We need the stalk that holds a drone's spray head below its motor, out of the way of the arm.

Use the upper bolt's axis as datum. The bolt is M5 and clamps the stalk in a fork whose cheeks are 20.3 mm apart and end 13 mm below the axis. The spray head's flat top lies 102 mm below. It has four M3 threads on a rectangle, 21 mm along the bolt's direction by 45 mm across it. A 6 mm cable rises from the head 15 mm off centre, along the bolt's direction, and must get out to that side. On the same side a hose fitting stands on the head, and its near edge is 33.5 mm from the centre.

The hanging mass is 0.5 kg, centred 135 mm below the bolt, and jolts reach 2 g. It works wet with farm chemicals. 2,000 a year.

The load is small but shakes all day, so the stalk should be light, stiff and free of thick lumps. A hollow moulding in glass-filled nylon does that, with a slide that forms the hollow from below.

At the top, an eye 26 mm across and 20 mm wide fits the fork. Below it the body widens from an 18 mm neck to 43.6 mm at the foot, with walls of about 3 mm. The neck is the weakest place: 9.8 N at 122 mm gives 1.2 N m, and over 426 mm3 that is under 3 MPa.

The foot is a flange about 3 mm thick and 57 mm across, which takes the four screws and stays 5 mm clear of the hose fitting. A 9 mm channel through the flared side lets the cable out without a sharp bend.

CAD program (CadQuery, mm):

```python
"""Stalk. The bolt's axis runs along x at z = -76, and the spray head's flat top lies at z = -178; cable and hose are on the +x side."""

import cadquery as cq

STALK_EYE = -76
JACKET_TOP = -178
JACKET_SCREWS = [(x, y) for x in (10.5, -10.5) for y in (22.5, -22.5)]


def turned(profile, plane="XZ"):
    """Revolves points (radius, z) about z."""
    return cq.Workplane(plane).polyline(profile).close().revolve(360, (0, 0, 0), (0, 1, 0))


def stalk_core():
    core = turned([(0, JACKET_TOP), (18.8, JACKET_TOP), (18.6, JACKET_TOP + 5), (9.8, JACKET_TOP + 27), (8.8, STALK_EYE - 17), (6.4, STALK_EYE - 15), (6.2, STALK_EYE - 12), (0, STALK_EYE - 12)])
    top = cq.Workplane("XY", origin=(0, 0, JACKET_TOP))
    cable = top.center(15, 0).circle(9 / 2).extrude(32, taper=0.5)
    screws = cq.Workplane("XY", origin=(0, 0, JACKET_TOP)).pushPoints(JACKET_SCREWS).circle(3.4 / 2).extrude(3.2)
    return core.union(cable).union(screws)


roof = (
    cq.Workplane("XZ")
    .polyline([(0, JACKET_TOP + 3.09), (30, JACKET_TOP + 2.77), (30, JACKET_TOP), (-30, JACKET_TOP), (-30, JACKET_TOP + 2.77)])
    .close()
    .extrude(30, both=True)
)
stalk = cq.Workplane("XY", origin=(0, 0, JACKET_TOP)).circle(57 / 2).extrude(4).intersect(roof)
stalk = stalk.union(
    turned([(0, JACKET_TOP), (21.8, JACKET_TOP), (21.4, JACKET_TOP + 6), (12.5, JACKET_TOP + 28), (11.5, STALK_EYE - 15), (9, STALK_EYE - 13.2), (9, STALK_EYE - 9), (0, STALK_EYE - 9)], "YZ")
)

eye_centre = (0, 0, STALK_EYE)
eye = cq.Workplane("YZ", origin=eye_centre).circle(26 / 2).extrude(10, taper=1)
groove = (
    cq.Workplane("XZ", origin=eye_centre)
    .polyline([(10, 5.6), (10, 10.2), (1.5, 10), (1.5, 5.8)])
    .close()
    .revolve(360, (0, 0, 0), (1, 0, 0))
)
bore = cq.Workplane("YZ", origin=eye_centre).circle(5.3 / 2).extrude(10, taper=-1)

stalk = stalk.union(eye).union(eye.mirror("YZ"))
for tool in (groove, bore):
    stalk = stalk.cut(tool).cut(tool.mirror("YZ"))
stalk = stalk.cut(stalk_core())

result = stalk
```
